A piston rod lifts and lowers this crosshead by 7.5 mm, and two rollers on it swing a gripper's jaws. Datum: its underside on the rod's axis, z up, x across the jaws.
- Rod: its end reaches z 2.5, with flats 9 mm apart and an M6 thread. The head of the M6 button screw is 10.5 mm across.
- Rollers: 8 × 15 mm, on 5 × 24 mm dowel pins along y at x ±5, z 16. The jaws' forks, 14.9 mm thick, straddle them.
- Housing: two pairs of shoulders leave a slot 24 mm wide in x, with faces from 17.2 to 21.7 mm either side of the middle in y.
- Below z 3.8 it dips into a round recess of 32 mm. The cap allows 43.5 mm in y.
- Load with the jaws parallel: up to 1,060 N, through one roller alone. That pushes 690 N sideways, on a line that crosses the axis at z 23.6. The rod mustn't bend.
- Greased once for life; 1,500 a year.

Two wings take the 690 N. I place them from z 19.5 to 27.5, so their middle meets the line of force and the rod sees no bending from it. They are 23.94 mm wide in the 24 mm slot and span 42.8 mm. The shoulders leave about 3.7 × 7.2 mm of contact on each, or 13 MPa. With every stroke rubbing there, the wings are induction hardened and ground.

The body is 22 × 24 mm with rounded corners, which fits the recess. A 15.4 mm slot from above makes two cheeks, 4.3 mm thick, that hold the dowel pins in a press fit and leave the rollers free.

Underneath, a slot 2.5 mm deep runs along x and keys on the rod's flats with 0.2 mm of play. The crosshead can slide along the flats by 0.25 mm either way, until its 11 mm counterbore meets the screw's head, so the guide centres it before the screw is tightened. The screw's head sinks into a counterbore, clear of the forks.

It is milled from quenched and tempered 42CrMo4, which is tough in the cheeks and takes the local hardening.

The part in CadQuery (millimetres):

```python
"""Crosshead."""

import cadquery as cq

BREAK = 0.4  # broken edges of the wings
LEAD = 0.3  # lead-in of seats and reamed holes
GUIDE_W = 24
SLOT_LEAD = 0.5
PIVOT_Z = 91
ROLLER_X, ROLLER_DROP = 5, 10.5  # from the middle, and under the pivots with the jaws parallel
DRIVE_PIN_D, DRIVE_PIN_L = 5, 24
PIN_PRESS = 0.015
ROLLER_Z = PIVOT_Z - ROLLER_DROP
HEAD_W, HEAD_T, HEAD_R, HEAD_Z, HEAD_BASE, HEAD_H, HEAD_GAP, HEAD_FILLET = 22, DRIVE_PIN_L, 3, 64.5, 8.5, 27.5, 15.4, 0.5
WING_SPAN, WING_H, WING_R, GUIDE_PLAY = 42.8, 8, 0.5, 0.06  # the wings stand where one roller's force crosses the axis, so the rod isn't bent
KEY_DEEP, KEY_PLAY = 2.5, 0.2  # a slot on the rod's flats: the guide centres the crosshead along it before the screw is tightened
SCREW_CLEAR = 6.6
CBORE_D, CBORE_DEEP = 11, 3.5
TANG_FLATS = 9
SIDES = (-1, 1)


def open_slot(plane, width, floor, top):
    """A slot that is open at the top, with a lead-in on both flanks."""
    half = width / 2
    flank = [(half, floor), (half, top - SLOT_LEAD), (half + SLOT_LEAD, top)]
    return (
        cq.Workplane(plane)
        .polyline([*flank, *[(-x, z) for x, z in flank[::-1]]])
        .close()
        .extrude(GUIDE_W, both=True)
    )


wings = (
    cq.Workplane("XY", origin=(0, 0, HEAD_H - WING_H))
    .rect(GUIDE_W - GUIDE_PLAY, WING_SPAN)
    .extrude(WING_H)
    .edges("|Z")
    .fillet(WING_R)
    .faces("<Z or >Z")
    .edges()
    .chamfer(BREAK)
)
body = (
    cq.Workplane("XY")
    .rect(HEAD_W, HEAD_T)
    .extrude(HEAD_H - WING_H)
    .edges("|Z")
    .fillet(HEAD_R)
)
neck = cq.selectors.BoxSelector(
    (-HEAD_W / 2 - 0.1, -HEAD_T / 2 - 0.1, HEAD_H - WING_H - 0.1),
    (HEAD_W / 2 + 0.1, HEAD_T / 2 + 0.1, HEAD_H - WING_H + 0.1),
    boundingbox=True,
)
head = wings.union(body).edges(neck).fillet(HEAD_FILLET)

gap = open_slot(cq.Plane.named("YZ"), HEAD_GAP, HEAD_BASE, HEAD_H).edges("|X and <Z").fillet(HEAD_FILLET)
head = head.cut(gap)
head = (
    head.copyWorkplane(cq.Workplane("XY", origin=(0, 0, HEAD_BASE)))
    .pushPoints([(0, 0)])
    .cboreHole(SCREW_CLEAR, CBORE_D, CBORE_DEEP)
)

underside = cq.Plane(origin=(0, 0, 0), xDir=(0, 1, 0), normal=(-1, 0, 0))
head = head.cut(open_slot(underside, TANG_FLATS + KEY_PLAY, -KEY_DEEP, 0))

pin_hole = DRIVE_PIN_D - PIN_PRESS
head = (
    head.copyWorkplane(cq.Workplane("XZ", origin=(0, -HEAD_T / 2, ROLLER_Z - HEAD_Z)))
    .pushPoints([(side * ROLLER_X, 0) for side in SIDES])
    .cskHole(pin_hole, pin_hole + 2 * LEAD, 90)
)

result = head
```
